Three slotted light sensors on a small board tell a stage where it is. Design what holds the board to the stage's flank. Datum: mid travel, on the flank; heights from the stage's foot.

The flank has two M2.5 threads at x ±6, z 6.5, 6 mm deep. The board is 44 x 12.4 x 1.6 mm, its underside at z 11, its middle 7 mm out, with holes for M2 at x ±12, 10.2 mm out. Solder joints stand out below it. The outer sensors are at x ±18.2, and a moving flag passes only 0.6 mm above the floor of their slots, so tilt matters.

A sheet cover, 46 mm wide inside, closes over everything. Its inner face is 13.5 mm out, its lower edge at z 3, and it is held by M2 screws at x ±18, z 6.5. There is no load but handling. We need 30 a year.

Tilt decides the holes. Ordinary 2.9 mm holes on M2.5 screws 12 mm apart would let the bar turn by 0.4 / 12, which is 0.61 mm at the outer sensors, and the flag would touch. Holes of 2.7 mm halve that to 0.30 mm.

The rest is a plain bar of 6061, 44 x 13.5 x 7 mm, milled. It fills the depth between flank and cover, so the cover's screws pull against solid metal, and it leaves 1 mm to the cover at each end.

The two fixing screws are sunk 6.5 mm from the outside. Their heads disappear under the cover, and 7 mm of bar remains below them, so a 12 mm screw enters the flank by 5.

Two bosses, 5.5 mm across and 1 mm high, lift the board off the bar to keep its solder joints from shorting on the metal.

CAD program (build123d, mm):

```python
"""Sensor mount. Here y runs outward from the stage's middle, so the flank lies at y = 30; x and z are the brief's."""

from typing import NamedTuple
from build123d import *

UP = (0, 0, 1)
BACK = (0, 1, 0)
UNDER_FACE = (Align.CENTER, Align.CENTER, Align.MAX)
STANDING = (Align.CENTER, Align.MIN)
PITCH = {1.6: 0.35, 2: 0.4, 2.5: 0.45, 3: 0.5, 4: 0.7, 5: 0.8, 6: 1, 8: 1.25}
TAP_DRILL = {2: 1.6, 2.5: 2.05, 3: 2.5, 4: 3.3, 8: 6.8}
CLEARANCE = {1.6: 1.8, 2: 2.4, 2.5: 2.9, 3: 3.4, 4: 4.5, 6: 6.6, 8: 9}
COUNTERBORE = {2.5: 5, 3: 6, 4: 8, 8: 15}
STAGE_W = 60
COVER_OUT = 14.5
COVER_Z = 3
COVER_T = 1
COVER_SCREW_PITCH = 36
COVER_Y = STAGE_W / 2 + COVER_OUT
BAR_L, BAR_H, BAR_SCREW_PITCH, BAR_GRIP, BOSS_D, BOSS_H = 44, 7, 12, 7, 5.5, 1
BAR_HOLE_D = 2.7  # ISO 273 fine, so that the mount cannot tilt a limit sensor into the flag
BAR_Y, BAR_MID, BOARD_Z = (STAGE_W / 2, COVER_Y - COVER_T), COVER_Z + BAR_H / 2, COVER_Z + BAR_H + BOSS_H
BOARD_SCREW_PITCH = 24
BOARD_SCREW_Y = 40.2


class Holes(NamedTuple):
    """Like holes in one face: their mouths, the way that face looks, and how each is finished."""

    name: str
    mouths: list
    out: tuple
    drill: float
    depth: float
    through: bool = False
    tap: float = 0
    ream: float = 0
    length: float = 0
    bore: float = 0
    sink: float = 0

    def seats(self, lift=0):
        """Where a screw's head or a pin's end lies at each hole, lift above its mouth or counterbore."""
        return [facing(Vector(mouth) + Vector(self.out) * (lift - self.sink), self.out) for mouth in self.mouths]


def facing(at, out):
    return Location(Plane(at, z_dir=out))


def grid(dx, dy, z, centre=(0, 0)):
    """The corners of a rectangle; a side of 0 gives a pair."""
    return sorted({(centre[0] + i * dx / 2, centre[1] + j * dy / 2, z) for i in (-1, 1) for j in (-1, 1)})


def tapped(name, mouths, out, size, length, through=False):
    depth = length if through else length + 2 * PITCH[size]
    return Holes(name, mouths, out, TAP_DRILL[size], depth, through, tap=size, length=length)


def cleared(name, mouths, out, size, depth, sink=0):
    return Holes(name, mouths, out, CLEARANCE[size], depth, True, bore=COUNTERBORE[size] if sink else 0, sink=sink)


BAR_HOLES = cleared("body screws", grid(BAR_SCREW_PITCH, 0, BAR_MID, (0, BAR_Y[1])), BACK, 2.5, BAR_Y[1] - BAR_Y[0], BAR_Y[1] - BAR_Y[0] - BAR_GRIP)._replace(drill=BAR_HOLE_D)
BAR_COVER_THREADS = tapped("cover", grid(COVER_SCREW_PITCH, 0, BAR_MID, (0, BAR_Y[1])), BACK, 2, 5)
BAR_BOARD_THREADS = tapped("board", grid(BOARD_SCREW_PITCH, 0, BOARD_Z, (0, BOARD_SCREW_Y)), UP, 2, 4.2)


def drill(*groups):
    """Cuts these holes into the part that is being built."""
    for holes in groups:
        with Locations(*[facing(mouth, holes.out) for mouth in holes.mouths]):
            for d, depth in ((holes.drill, holes.depth), (holes.tap or holes.ream, holes.length), (holes.bore, holes.sink)):
                if d:
                    Cylinder(d / 2, depth, align=UNDER_FACE, mode=Mode.SUBTRACT)


with BuildPart() as mount:
    with BuildSketch(Plane.XY.offset(COVER_Z)), Locations((0, BAR_Y[0])):
        Rectangle(BAR_L, BAR_Y[1] - BAR_Y[0], align=STANDING)
    extrude(amount=BAR_H)
    with Locations(*BAR_BOARD_THREADS.mouths):
        Cylinder(BOSS_D / 2, BOSS_H, align=UNDER_FACE)
    drill(BAR_HOLES, BAR_COVER_THREADS, BAR_BOARD_THREADS)

result = mount.part
```
